Stacked 29.4 mm high, these sheets form the wound core of a motor whose 38 magnets, each 9 mm wide, turn outside it with their inner faces at 136 mm diameter. The core carries 42 coils, each of 11 turns of two 0.6 x 0.7 mm wires in two layers over 0.2 mm of insulation, with a gap between coils at 45° for the leads; it is bonded to a 105.9 mm seat that has a key groove of radius 3 at 0°, centred at radius 55, and it rests on a ledge 109 mm across. The field alternates at up to 1,153 Hz, peak torque is 51.2 N m, and 42,000 sheets are needed a year.

At 1,153 Hz eddy currents decide the material: M270-35A electrical steel, 0.35 thick, with an insulating coat. The yearly number repays a progressive die.

The outside is 135, which leaves a 0.5 mm air gap. Forty-two teeth 4 wide end in shoes 6.4 wide. The openings between shoes are about 3.7 mm, so the wires pass easily while the shoes gather flux and hold the coil in. The slots end at 113.5 diameter, leaving a yoke of 3.75 round the 106 bore.

A rounded key stands 0.9 into the bore, with 0.1 play in its groove. It clocks the stack and backs up the bond, which sees only about 0.1 MPa at peak torque.

A slot is centred at 45° from the key. A sheet turned over would put a tooth there, so a wrongly stacked one shows at once. Corners at the slot floors and key have a 0.3 radius.

CAD program (build123d, mm):

```python
"""Lamination."""

import math
from build123d import *

SLOT_ANGLE = 45
TEETH, TOOTH_W = 42, 4
STATOR_D, YOKE_D, CORE_BORE = 135, 113.5, 106
SHOE_W, SHOE_T, CORE_R = 6.4, 1.1, 0.3
SHEET_T = 0.35
KEY_R, KEY_DEPTH, KEY_PLAY = 3, 1, 0.1
TOOTH_STEP = 360 / TEETH


def polar(r, angle):
    return r * math.cos(math.radians(angle)), r * math.sin(math.radians(angle))


KEY_AT_R = CORE_BORE / 2 - KEY_DEPTH + KEY_R


def winding_slot(coat=0.0):
    """The slot that lies along X, open past the rim, less a coat on its walls."""
    with BuildSketch() as slot:
        Polygon((0, 0), polar(STATOR_D / 2 + 1, -TOOTH_STEP / 2), polar(STATOR_D / 2 + 1, TOOTH_STEP / 2), align=None)
        Rectangle(YOKE_D + 2 * coat, YOKE_D, mode=Mode.SUBTRACT)
        with PolarLocations(STATOR_D / 2 - SHOE_T - coat, 2, -TOOTH_STEP / 2, 2 * TOOTH_STEP):
            Rectangle(STATOR_D, TOOTH_W + 2 * coat, mode=Mode.SUBTRACT)
            Rectangle(SHOE_W, SHOE_W + 2 * coat, align=(Align.MIN, Align.CENTER), mode=Mode.SUBTRACT)
        fillet(slot.vertices().group_by(Axis.X)[0], CORE_R - coat)
    return slot.sketch


def core_bore():
    """The bore with the key that clocks the core and backs up its bond."""
    with BuildSketch() as bore:
        Circle(CORE_BORE / 2)
        with Locations((KEY_AT_R, 0)):
            Circle(KEY_R - KEY_PLAY, mode=Mode.SUBTRACT)
        fillet(bore.vertices(), CORE_R)
    return bore.sketch


def core_section(coat=0.0):
    with BuildSketch() as core:
        Circle(STATOR_D / 2 - coat)
        with PolarLocations(0, TEETH, SLOT_ANGLE):
            add(winding_slot(coat), mode=Mode.SUBTRACT)
    return core.sketch


with BuildPart() as lamination:
    extrude(core_section(), SHEET_T, dir=(0, 0, 1))
    extrude(core_bore(), SHEET_T, dir=(0, 0, 1), mode=Mode.SUBTRACT)

result = lamination.part
```
